This door closes an electron microscope's chamber (10⁻⁵ mbar, beam up to 30 kV), carries the sample stage and slides out by hand. X-rays must stay in and stray magnetic fields out. Datum: the tilt axis on the seal face, x right, y up, seen from outside.

- Chamber front: x ±170, y −195 to 140, bevelled from (−170, 80) to (−154, 140). An O-ring in its groove encloses 0.066 m².
- Guide rods: Ø19.96, tapped M8, at (±135, −162), outside the O-ring.
- Tilt drum: Ø60, two bearings 60 × 78 × 10, O-ring 59.5 × 3.
- Outside, M4: worm blocks x −94/−83, y ±35; motor bracket x −92/−44, y 85/108; cover (−44, 126), (52, −94), (−91, −94); handle (±100, −157).
- Home sensor: M2 at (−10.3, 58.6).
- Current socket: Ø12 at (103, 55), three M3 on Ø46.

We need 60 a year.

Aluminium would make a lighter door, but stray magnetic fields would pass through it. I use S235 plate, which screens them and stops the X-rays.

The tilt drum sets the thickness. Two 10 mm bearings with 10 mm between them for the seal make 30 mm. The groove there is Ø64.7 × 3.8 and squeezes the 3 mm O-ring to 2.35, or 22%. Faces and bearing seats are turned on a vertical lathe, so the tilt axis stands square to the seal face. Outline and holes are milled.

Air presses the door shut with 66,000 mm² × 0.101 N/mm² = 6.7 kN, so it needs no latch. The seal face stays plain, as the groove is in the chamber.

Each rod centres in a seat Ø20 × 8 and is drawn in by an M8 screw with a sunk head. These holes go through, which is safe outside the O-ring. The M4 holes for the tilt drive lie inside it, so they stop 12 mm deep and cannot leak.

The part in build123d (millimetres):

```python
"""Door."""

from functools import cache
from math import cos, radians, sin
from build123d import *

CUT = Mode.SUBTRACT
TOP = Plane.XY
SIDE = Plane.YZ


def polar(r, angle):
    return r * cos(radians(angle)), r * sin(radians(angle))


def circle(d, n, start=90):
    """n places on a pitch circle."""
    return [polar(d / 2, start + 360 * k / n) for k in range(n)]


def grid(xs, ys):
    return [(x, y) for x in xs for y in ys]


def both(a):
    return -a, a


half_w = 170
chamber_low, chamber_top, crease_z, crease_in = -195, 140, 80, 16
rod_d = 20
rod_places = grid(both(135), (-162,))
rod_seat = 8
door_t = 30
handle_y = -157
handle_screws = grid(both(100), (handle_y,))
current_port, current_screws = (103, 55), circle(46, 3)
drum_d = 60
tilt_bearing = (60, 78, 10)
tilt_module = 1
tilt_teeth = 120
worm_d = 16
worm_x = -(tilt_module * tilt_teeth + worm_d) / 2
worm_span = 30
worm_block_t = 10
worm_block_screws = (-26, -15)
tilt_bracket_screws = grid((worm_x - 24, worm_x + 24), (85, 108))
tilt_index_r = 48
tilt_index_angle = 100
tilt_cover_screws = [(-44, 126), (52, -94), (-91, -94)]
sensor_hole = 9
sensor_gap = 0.5
clamp_hole = (-5, 0)
tilt_sensor = Rot(0, 0, tilt_index_angle) * Pos(tilt_index_r + 2 + sensor_gap, 0, door_t)
clear = {2: 2.4, 3: 3.4, 4: 4.5, 5: 5.5, 6: 6.6, 8: 9, 10: 11}
counterbore = {2: 4.3, 3: 6, 4: 7.5, 5: 9.5, 6: 11, 8: 14, 10: 17.5}
CENTRE = [(0, 0)]


def outline(points):
    """A polygon; a third number rounds that corner."""
    with BuildSketch() as sketch:
        Polygon(*[p[:2] for p in points], align=None)
        for x, y, r in (p for p in points if len(p) > 2 and p[2]):
            fillet(sketch.vertices().sort_by_distance((x, y, 0))[0], r)
    return sketch.sketch


def prism(shape, z0, z1, on=TOP, mode=Mode.ADD):
    sketch = outline(shape) if isinstance(shape, list) else shape
    extrude(on.offset(z0) * sketch, z1 - z0, dir=on.z_dir, mode=mode)


def boss(d, z0, z1, at=CENTRE, on=TOP, mode=Mode.ADD):
    with BuildSketch() as sketch:
        with Locations(*at):
            Circle(d / 2)
    prism(sketch.sketch, z0, z1, on, mode)


def drill(d, z0, z1, at=CENTRE, on=TOP):
    boss(d, z0, z1, at, on, CUT)


def sunk(thread, z0, seat, z1, at, on=TOP):
    """Counterbored screw holes: clear from z0 to the seat, room for the head from there to z1."""
    drill(clear[thread], *sorted((z0, seat)), at, on)
    drill(counterbore[thread], *sorted((seat, z1)), at, on)


def turned(profile, on=TOP, mode=Mode.ADD, arc=360):
    """A profile of (radius, height) revolved about the plane's z."""
    half = Plane(on.origin, x_dir=on.x_dir, z_dir=-on.y_dir)
    revolve(half * outline(profile), Axis(on.origin, on.z_dir), arc, mode=mode)


def stepped(z, *steps, bore=0, on=TOP, mode=Mode.ADD):
    """A shaft from height z, in steps of (diameter, up to height)."""
    profile = [(bore / 2, z)]
    for d, to in steps:
        profile += [(d / 2, z), (d / 2, to)]
        z = to
    turned([*profile, (bore / 2, z)], on, mode)


@cache
def make_door():
    with BuildPart() as part:
        edge = [(-half_w, chamber_low + 3, 2), (half_w, chamber_low + 3, 2), (half_w, chamber_top, 2), (crease_in - half_w, chamber_top, 2), (-half_w, crease_z)]
        prism(edge, 3, door_t)
        prism(offset(outline([p[:2] for p in edge]), -5, mode=Mode.PRIVATE), 0, 3)
        seat, wide = tilt_bearing[1] - 0.01, tilt_bearing[2]  # K6; with the drum's k5 it takes 0.015 of the bearing's 0.023 to 0.043
        stepped(0, (seat, wide), (71, wide + 0.5), (drum_d + 0.2, 13.1), (drum_d + 4.7, 16.9), (drum_d + 0.2, door_t - wide - 0.5), (71, door_t - wide), (seat, door_t), mode=CUT)
        drill(rod_d, 0, rod_seat, rod_places)
        sunk(8, rod_seat, door_t - 9, door_t, rod_places)
        drill(3.3, 0, door_t, handle_screws)
        drill(12, 0, door_t, [current_port])
        drill(3, -9, 0, current_screws, Plane((*current_port, door_t)))
        block_screws = grid([worm_x + x for x in worm_block_screws], both(worm_span + worm_block_t / 2))
        drill(4, door_t - 12, door_t, block_screws + tilt_bracket_screws + tilt_cover_screws + handle_screws)
        mounting_holes(TOP, 6, tilt_sensor)
        drill(5, -half_w, 8 - half_w, [(-136, 12)], SIDE)
    return part.part


def mounting_holes(on, thick, sensor, clamp=None):
    """Tapped holes for a home sensor and a wire clamp."""
    drill(2, -thick, 0, [(sensor_hole, 0)], Plane(on.location * sensor))
    if clamp:
        drill(2, -thick, 0, [clamp_hole], Plane(on.location * clamp))


result = make_door()
```
